The left side of a delivery robot's tower needs a cover between cabin, cap, base and doors. Datum: the floor under the axle's middle; x to the rear, y outward.

Its face is flush with the base at y = 220, and the tower's rear face is at x = 212 with a 45 mm corner. The cap ends at z = 828, the base at z = 200. The cabin's side wall, at y = 194.4 to 196.4, can be screwed through at (x, z) = (-30, 790), (90, 803), (85, 606) and (60, 330), from inside.

Doors fill the rear corner from x = 169.5 back, z = 305 to 813. Below them a sill reaches y = 176. A lidar needs the band z = 230 to 276 open ahead of x = 72. A metal plate, top at z = 814, reaches y = 215.5 between x = 120 and 199, and has an M4 thread at (166, 196). Hand knocks only; 800 a year.

The cover is a painted ABS moulding with a 3 mm wall, which passes the metal plate by 1.5 mm. Seams of 1 mm part it from cap, base and sill, and a gap of 2.5 mm from the doors. Round the rear corner the mould's draft of 1 degree narrows the doors' gap to 1.75 mm. On the top edge it would narrow the seam under the cap to 0.2 mm, which paint and tolerance can close, so the cover's top and bottom edges have a draft of 0.5 degrees, which leaves 0.6 mm.

Its front is a leg 82 mm wide that leans 9.4 degrees. It ends at z = 276, and from there the edge steps back to x = 72, so the lidar's band is free. Two windows lie between the leg and the rear post. A rim 23 mm deep stiffens the front edge and the windows, and narrows the gap to the cabin to between 0.6 and 2.6 mm. At the rear the cover wraps 43 mm round to meet the sill.

Four bosses reach the cabin wall and take screws from inside. A small ledge lies on the metal plate and holds the rear top corner, with a slot open toward the middle for its screw. Rims, bosses and ledge all run along y, the way the mould opens. The front rim's ends lean 3.5 degrees where its halves shut.

The model, in build123d:

```python
"""Left frame. The datum is the brief's, but outward is -y here."""

import math
from functools import cache
from build123d import *

WALL = 3
CORNER_R = WALL / 2  # in the inside corners of the mouldings
DRAFT = 1
SEAM_DRAFT = 0.5  # of the top and bottom edges; more would close their seams round the rear corner
SHUT_OFF = 3.5  # the lean of an edge along which the halves of a mould shut on each other
SEAM = 1  # the side frames part from cap and base by a seam
BASE_W = 440
BASE_CREASE = 200
CABIN_FRONT = -213
CABIN_BACK = 114
CABIN_HALF = 193  # half width at the front face, before the draft
LONG_DRAFT = 0.6  # of the cabin's sides, the ledge and the core pins
SIDE_Y, REAR_X, REAR_R = BASE_W / 2, 212, 45
FRAME_TOP, FRAME_NOSE, FRAME_LEAN = 827, -80, 9.4  # the slanted leg starts at the nose and runs back on its way down
FRAME_DEPTH, FRAME_WRAP, FRAME_EDGE = 23, 43, 2.5
LEG_W = 82  # of the slanted leg, measured level
SLOT_TOP, SLOT_BACK = 276, 72
WINDOW_BACK, WINDOW_R = 108, 6
WINDOWS = ((633, 778), (408, 579))
SPLIT = 559  # the doorway mirrors about this height
DOOR_TOP, DOOR_GAP, DOOR_R = 813, 2.5, 25
DOOR_EDGE = REAR_X - REAR_R + DOOR_GAP
CLEAR = {2: 2.4, 3: 3.4, 4: 4.5, 5: 5.5, 6: 6.6, 8: 9}  # clearance holes by thread
PLATE_T, SHELF_T, BAY_H = 4, 8, 247  # these set the height of the metal plate, here the top plate
SHELF_PLATE = SPLIT - SHELF_T / 2
TOP_PLATE = SHELF_PLATE + SHELF_T + BAY_H
ROOF = TOP_PLATE + PLATE_T
BOSS_D = 7.5
PILOT_D = 2.8
PILOT_L = 13
TAPPING_CLEAR = 4
FRAME_BOSSES = [(-30, 790), (90, 803), (85, 606), (60, 330)]
LEDGE_SCREW, LEDGE_Z = (166, 196), ROOF + WALL / 2 + 0.2


def tan(degrees):
    return math.tan(math.radians(degrees))


def level(z):
    return Plane.XY.offset(z)


def side_plane(y):
    """For sketches in x and z; its normal points to -y."""
    return Plane.XZ.offset(-y)


def end_plane(x):
    """For sketches in y and z; its normal points to +x."""
    return Plane.YZ.offset(x)


def outline(points, radii=0):
    """A polygon with one corner radius, or with one for each corner."""
    with BuildSketch() as shape:
        with BuildLine():
            Polyline(*points, close=True)
        make_face()
        for point, r in zip(points, radii if isinstance(radii, (tuple, list)) else [radii] * len(points)):
            if r:
                fillet(shape.vertices().sort_by_distance((*point, 0))[0], r)
    face = shape.sketch.face()
    return face if face.normal_at().Z > 0 else -face


def plan(x0, x1, half, front_r=0, rear_r=None):
    """A rectangle from x0 to x1, symmetric about its x axis, with rounded corners."""
    rear_r = front_r if rear_r is None else rear_r
    return outline([(x0, -half), (x1, -half), (x1, half), (x0, half)], (front_r, rear_r, rear_r, front_r))


def grown(shape, by):
    with BuildSketch() as wider:
        add(shape)
        if by:
            offset(amount=by)
    return wider.sketch.face()


def prism(shape, plane, depth, draft=0):
    """The shape drawn out along the plane's normal, or against it; it narrows by the draft, and flares if that is negative."""
    if draft < 0:
        return prism(grown(shape, abs(depth) * tan(-draft)), plane.offset(depth), -depth, -draft)
    face = (plane * shape).face()
    with BuildPart() as body:
        extrude(face if depth > 0 else -face, amount=abs(depth), taper=draft)
    return body.part


def disc(d):
    with BuildSketch() as shape:
        Circle(d / 2)
    return shape.sketch.face()


def tower_plan(inset=0, front=-400):
    return plan(front, REAR_X - inset, SIDE_Y - inset, 0, REAR_R - inset)


def cabin_half(x):
    return CABIN_HALF + (x - CABIN_FRONT) * tan(LONG_DRAFT)


def screw_boss(at, direction, length):
    """A drafted boss that stands from at along direction, and its core pin: the pilot hole at the root, and a clearance step over it."""
    plane, pilot = Plane(at, z_dir=direction), PILOT_L if length > PILOT_L + 1 else length
    with BuildPart() as pin:
        add(prism(disc(PILOT_D), level(pilot), -pilot, LONG_DRAFT))
        if length > pilot:
            add(prism(disc(TAPPING_CLEAR), level(length), pilot - length, LONG_DRAFT))
    return prism(disc(BOSS_D), plane, length, 0.7), plane * pin.part


def leg_x(z):
    """The slanted leg's front edge."""
    return FRAME_NOSE + (FRAME_TOP - z) * tan(FRAME_LEAN)


def frame_outline(inset=0):
    """The side frame from the side. It runs past the top, the rear and the bottom, which have no rim."""
    top, low, slot = FRAME_TOP + 40 + inset, BASE_CREASE - 40 - inset, SLOT_TOP + inset
    return outline([(leg_x(top) + inset, top), (leg_x(slot) + inset, slot), (SLOT_BACK + inset, slot), (SLOT_BACK + inset, low), (REAR_X + 30, low), (REAR_X + 30, top)], (5, 5 - inset, 3 + inset, 5, 5, 5))


def frame_limits():
    return outline([(-400, BASE_CREASE + SEAM), (400, BASE_CREASE + SEAM), (400, FRAME_TOP), (-400, FRAME_TOP)], 5)


def window_outline(low, top):
    return outline([(leg_x(low) + LEG_W, low), (WINDOW_BACK, low), (WINDOW_BACK, top), (leg_x(top) + LEG_W, top)], WINDOW_R)


def doorway(gap):
    return outline([(DOOR_EDGE - gap, 2 * SPLIT - DOOR_TOP - gap), (REAR_X + 40, 2 * SPLIT - DOOR_TOP - gap), (REAR_X + 40, DOOR_TOP + gap), (DOOR_EDGE - gap, DOOR_TOP + gap)], (DOOR_R + gap, 0, 0, DOOR_R + gap))


@cache
def frame_body(inset=0):
    """The left side frame's outer form, or the room that lies inset within it."""
    face, depth = side_plane(inset - SIDE_Y), FRAME_WRAP + inset
    with BuildPart() as body:
        add(prism(frame_outline(inset), face, -depth, -DRAFT))
        for low, top in WINDOWS:
            add(prism(grown(window_outline(low, top), inset), face, -depth, 2), mode=Mode.SUBTRACT)
        fillet(body.faces().sort_by(Axis.Y)[0].edges(), CORNER_R if inset else FRAME_EDGE)
        add(prism(tower_plan(inset), level(0), 1000), mode=Mode.INTERSECT)
    return body.part


def behind_frame(shift=0):
    """All that lies inboard of the left side frame's rims."""
    rim, wrap = FRAME_DEPTH - SIDE_Y - shift, FRAME_WRAP - SIDE_Y - shift
    return prism(outline([(-400, rim), (CABIN_BACK + 10, rim), (CABIN_BACK + 30, wrap), (400, wrap), (400, 0), (-400, 0)]), level(0), 1100)


def rim_ends():
    """The room beyond the two ends of the left frame's front rim. They lean, since the mould shuts along them."""
    root, flare = WALL - SIDE_Y, (WALL + 1) * tan(SEAM_DRAFT)
    return [prism(outline([(root, z), (0, z + way * root * tan(SHUT_OFF)), (0, z + way * 60), (root, z + way * 60)]), end_plane(x + 2 * WALL), -400)
            for way, x, z in ((1, FRAME_NOSE, FRAME_TOP + flare), (-1, SLOT_BACK, BASE_CREASE + SEAM - flare))]


def side_bosses(places):
    """Bosses and pilots that reach from a left cover's inside to the cabin shell."""
    return [screw_boss((x, WALL - SIDE_Y, z), (0, 1, 0), SIDE_Y - WALL - cabin_half(x + BOSS_D / 2)) for x, z in places]


def frame_ledge():
    """Lies on the top plate; a screw stands in its open slot."""
    x, y = LEDGE_SCREW
    with BuildPart() as ledge:
        add(prism(plan(x - 11, x + 11, WALL / 2 + 0.3), Plane((0, WALL / 2 - SIDE_Y, LEDGE_Z), (1, 0, 0), (0, 1, 0)), SIDE_Y - y + 5, LONG_DRAFT))
        with BuildSketch(level(TOP_PLATE)):
            with Locations((x, 5 - y)):
                SlotCenterToCenter(10, CLEAR[4], rotation=90)
        extrude(amount=20, mode=Mode.SUBTRACT)
    return ledge.part


@cache
def make_left_frame():
    with BuildPart() as frame:
        add(frame_body())
        add(frame_body(WALL), mode=Mode.SUBTRACT)
        add(behind_frame(), mode=Mode.SUBTRACT)
        add(prism(frame_limits(), side_plane(-SIDE_Y - 1), -50, -SEAM_DRAFT), mode=Mode.INTERSECT)
        add(prism(doorway(DOOR_GAP), side_plane(-SIDE_Y), -50, DRAFT), mode=Mode.SUBTRACT)
        add(rim_ends(), mode=Mode.SUBTRACT)
        add(frame_ledge())
        for boss, pilot in side_bosses(FRAME_BOSSES):
            add(boss)
            add(pilot, mode=Mode.SUBTRACT)
    return frame.part


result = make_left_frame()
```
